A servo's gearbox hangs beside a ball-nut housing and needs support at its free end. Design the front plate of the bracket that gives it. Measured from the nut's axis, the housing's end face reaches 80 mm to each side and 70 mm up and down, and its underside rests on a machined seat that runs on beneath this plate. Eight M6 screws on a 116 mm circle pass through; the nut, 82 mm in diameter, sticks out through the middle. The gearbox is 70 mm square, its axis 122 mm to one side and 26 mm below the nut's. A shelf 8 mm thick lies on top of it and is to be carried by this plate. The servo weighs 6 kg, and its belt pulls up to 0.6 kN toward the nut. Half of the 120 a year are needed in mirror image.

The plate has to be clamped flat on the housing and reach sideways over the gearbox. I cut it in one piece from 12 mm S355: a body that covers most of the housing's face, and a wing to one side.

The gearbox's top is at −26 + 35 = 9 mm above the nut's axis. The wing's lower edge lies there, level with the shelf's underside, so the shelf can be welded against the plate's back. The wing runs out to 160 mm, past the gearbox's far side at 157. Its upper edge starts over the body, 70 mm above the axis, and falls to 29 mm at the tip, which keeps depth where the bending is greatest.

A 92 mm hole clears the nut by 5 mm all round. The bottom edge stops at 69 mm, 1 mm above the seat, so only the housing rests there.

Being flat with through holes, the plate is simply turned over for the other hand. It is laser-cut, and the eight 6.6 mm holes are drilled in a jig.

The model, in CadQuery:

```python
"""Bracket plate. The front of a nut's bracket; it is turned over for the other hand."""

import math
import cadquery as cq

HOUSING_Y = 80
HOUSING_Z = 70
HOUSING_BORE = 92
TIE_PCD, TIES = 116, 8  # the ring of bolts that clamps the housing between bracket and motor plate
WING_T = 12
WING_ROOT = -35
WING_TIP = -160
WING_TIP_H = 20
BELT_CENTRES = 125
GEARBOX_HALF = 35
BELT_SLOPE = 12
CLEAR = {4: 4.5, 5: 5.5, 6: 6.6, 8: 9, 10: 11, 12: 13.5, 14: 16, 20: 22}

WING_Z = GEARBOX_HALF - BELT_CENTRES * math.sin(math.radians(BELT_SLOPE))
WING_EDGE = [(WING_ROOT, HOUSING_Z), (WING_TIP, WING_Z + WING_TIP_H)]

foot = 1 - HOUSING_Z
plate = (
    cq.Workplane("YZ")
    .polyline([
        (-HOUSING_Y, foot),
        (HOUSING_Y, foot),
        (HOUSING_Y, HOUSING_Z),
        *WING_EDGE,
        (WING_TIP, WING_Z),
        (-HOUSING_Y, WING_Z),
    ])
    .close()
    .extrude(WING_T / 2, both=True)
    .edges("|X")
    .edges(cq.selectors.NearestToPointSelector((0, -HOUSING_Y, WING_Z)))
    .fillet(4)
)
plate = (
    plate.faces(">X")
    .workplane(origin=(0, 0, 0))
    .hole(HOUSING_BORE)
    .polarArray(TIE_PCD / 2, 180 / TIES, 360, TIES)
    .hole(CLEAR[6])
)

result = plate
```
